- Tensions a toothed belt by pushing a sliding motor plate rearward, finely adjustable.
- Datum: a milled seat. The plate lies on it, 6 mm thick, and moves 2 mm either way.
- The seat has two M5 threads for this part, 30 mm apart across the push, 11 mm ahead of the plate's front edge in mid-travel.
- 28 mm ahead of the threads, a solid wall rises 25 mm above the seat, and a pulley beyond it reaches 47 mm. A straight tool must reach the adjustment over both.
- The belt's two runs pass 29 mm above the seat, about 47 mm apart.
- The push must be at least 330 N, so that the belt's slack run stays taut at peak torque.
- 800 a year, in a closed, dry room.

A level screw would face the wall and the pulley, so I slope it 30 degrees. Its line then rises over both, between the belt's two runs, and its tip bears on the upper edge of the plate.

That needs a solid block with a slanted front: C45 bar, sawn to 22 × 45 × 20 mm. The front face is cut at the same 30 degrees, so the drill starts square to it. The M5 thread runs about 14 mm through the steel, ample for the 330 / cos 30° = 380 N along the screw.

The back of the block stands 6 mm from the plate's front edge in mid-travel, so 4 mm remain when the plate is fully forward. Two plain 5.5 mm holes, 30 mm apart, take the fixing screws on either side of the sloping one. With their 5 mm heads on top the block is 25 mm high, which clears the belt by 4 mm.

CAD program (CadQuery, mm):

```python
"""Tension block."""

import math
import cadquery as cq

M5, M5_CLEAR = 5, 5.5

BLOCK_X, BLOCK_SPOTS = -64, [(0, -15), (0, 15)]
MOTOR_PLATE_THICK = 6
MOTOR_PLATE_FRONT = -53
BLOCK_SIZE, BLOCK_FRONT, TENSION_SLOPE = (22, 45, 20), -17, 30  # the tension screw slopes, so that a driver reaches it over the pulley
SCREW_DEPTH = 19

(long, wide, high), slope = BLOCK_SIZE, math.radians(TENSION_SLOPE)
lean = high * math.tan(slope)

TENSION_TIP = cq.Plane(
    origin=(MOTOR_PLATE_FRONT - BLOCK_X, 0, MOTOR_PLATE_THICK),
    xDir=(0, 1, 0),
    normal=(-math.cos(slope), 0, math.sin(slope)),
)
# from the screw's tip back to the sloping face
reach = (TENSION_TIP.origin.x - BLOCK_FRONT) * math.cos(slope) - TENSION_TIP.origin.z * math.sin(slope)

block = (
    cq.Workplane("XZ")
    .polyline([(BLOCK_FRONT, 0), (BLOCK_FRONT + long, 0), (BLOCK_FRONT + long, high), (BLOCK_FRONT + lean, high)])
    .close()
    .extrude(wide / 2, both=True)
    .faces(">Z")
    .workplane(origin=(0, 0, high))
    .pushPoints(BLOCK_SPOTS)
    .hole(M5_CLEAR)
)

# the tapped hole comes out at the back at its full thread diameter
screw = cq.Workplane(TENSION_TIP).workplane(offset=reach).circle(M5 / 2).extrude(-SCREW_DEPTH)

result = block.cut(screw)
```
